- Three of these hold a belt drive's plate at a fixed distance from the slide plate of a robot arm. Each robot has two such arms.
- The two plates are aluminium and parallel, 24 mm apart.
- At each place an M6 screw passes from the drive plate into the slide plate, clamping with about 9 kN.
- The belt pulls the drive plate with up to 1,140 N, parallel to the plates. Direct pull and turning together put at most 800 N across any one spacer.
- The pull reverses at every stroke, so nothing may creep.
- 1,800 a year.

The joint must hold by friction, because a spacer that slips at each reversal soon loosens its screw. At 9 kN and a friction of 0.15 each place holds 1.35 kN, against 800 N.

The screw's force goes through the sleeve's end faces. With 16 mm outside, less the chamfers, and a 6.6 mm bore they have 152 mm², so the pressure is 59 MPa, which the aluminium plates bear without denting.

The length is the gap, 24 mm. All three in a set must agree within 0.05 mm, or the drive plate leans and its belt runs to one side, so they are turned to length at one setting of the lathe. Both faces are turned square to the bore, so that they bear all round. The outer edges have 0.3 mm chamfers, so that no burr there lifts a face. The bore's edges are drawn sharp and must be deburred too, by 0.2 mm at most. Turned 6061 bar is light on a moving slide, and left bare.

The part in CadQuery (millimetres):

```python
"""Plate spacer."""

import cadquery as cq

CLEAR = {3: 3.4, 4: 4.5, 5: 5.5, 6: 6.6, 8: 9, 10: 11, 12: 13.5, 16: 17.5}
GUIDE = {25: (23, 22, 6, 13, 48, 36, 84, 17.5, 6), 20: (20, 15.5, 5, 7, 42, 28, 69, 16, 5), 15: (15, 12.5, 4, 7.2, 34, 24, 57, 13, 4)}  # HGL25, EG20, EG15
BELT = 25
IDLER_RIM_T = 3
IDLER_GAP = 2
DRIVE_PLATE_T = 12


def belt_middle(width):
    """From the drive plate to the middle of the belt."""
    return IDLER_GAP + IDLER_RIM_T + (width + 1) / 2


STAGE_W = 60
SLIDE_FRONT = -STAGE_W / 2 - GUIDE[15][5]
LIFT_FACE = -belt_middle(BELT)
SPACER_D = 16
outside = SPACER_D
bore = CLEAR[6]
length = LIFT_FACE - DRIVE_PLATE_T - SLIDE_FRONT

result = (
    cq.Workplane("XY")
    .circle(outside / 2)
    .extrude(length)
    .edges("%CIRCLE")
    .chamfer(0.3)
    .faces(">Z")
    .workplane(origin=(0, 0, length))
    .hole(bore)
)
```
